- Closes the open rear of the battery well in a wheeled serving robot, and comes off for every battery change.
- Datum: robot's centre line, wheel axle and top of the 9.5 mm steel bottom plate.
- Two batteries, 12.6 kg together, end 180.5 mm behind the axle. A 3.2 mm foam pad between them and the part is to be squeezed to 2 mm.
- The plate has M6 threads at 92 mm each side, 192.5 mm behind the axle.
- A 157 mm wide slot splits the plate's rear. Each lobe carries a castor; the part must tie the lobes together.
- Battery terminals start 90 mm above the plate. The outer shell's inside radius is about 229 mm.
- Load: batteries thrown back at 2 g in transport, 250 N.
- Weight at the rear is welcome, as the tray's load tips the robot forward.
- Dry indoor use; 120 a year.

The part must hold 250 N, bridge a 157 mm slot and add weight at the rear. A plain length of steel flat bar does all three, so it is sawn from 20 x 50 mm stock, drilled twice and zinc-plated. A folded sheet would hold the batteries too, but would add little weight; this bar weighs 1.6 kg.

It stands on edge. With 50 mm upright it is 6.25 times as stiff against the lobes' up-and-down bending as the same bar laid flat. The battery load bends it the weak way, and still gives only 250 x 184 / 4 / 3,333 = 3.5 MPa.

The length of 204 mm gives each end about 23 mm of seat beside the slot. The front face lies 182.5 mm behind the axle, which leaves the pad its 2 mm. The top stays 40 mm below the terminals. Two 6.6 mm holes take long M6 screws from above, where a key reaches them once the hatch is off.

The part in CadQuery (millimetres):

```python
"""Battery bar. Its origin is the middle of its underside, on the plate's top and 192.5 mm behind the wheel axle."""

import cadquery as cq

CLEAR = {3: 3.4, 4: 4.5, 5: 5.5, 6: 6.6, 8: 9}  # clearance holes for screws
CRADLE_TAB_X = 102
CRADLE_SCREW_X = 92
KEEPER_W, KEEPER_H, KEEPER_L = 20, 50, 2 * CRADLE_TAB_X  # the battery bar, which shuts the well and ties the plate's two rear lobes
KEEPER_HOLES = [(s * CRADLE_SCREW_X, 0) for s in (1, -1)]

result = (
    cq.Workplane("XY")
    .box(KEEPER_L, KEEPER_W, KEEPER_H, centered=(True, True, False))
    .faces(">Z")
    .workplane(origin=(0, 0, KEEPER_H))
    .pushPoints(KEEPER_HOLES)
    .hole(CLEAR[6])
)
```
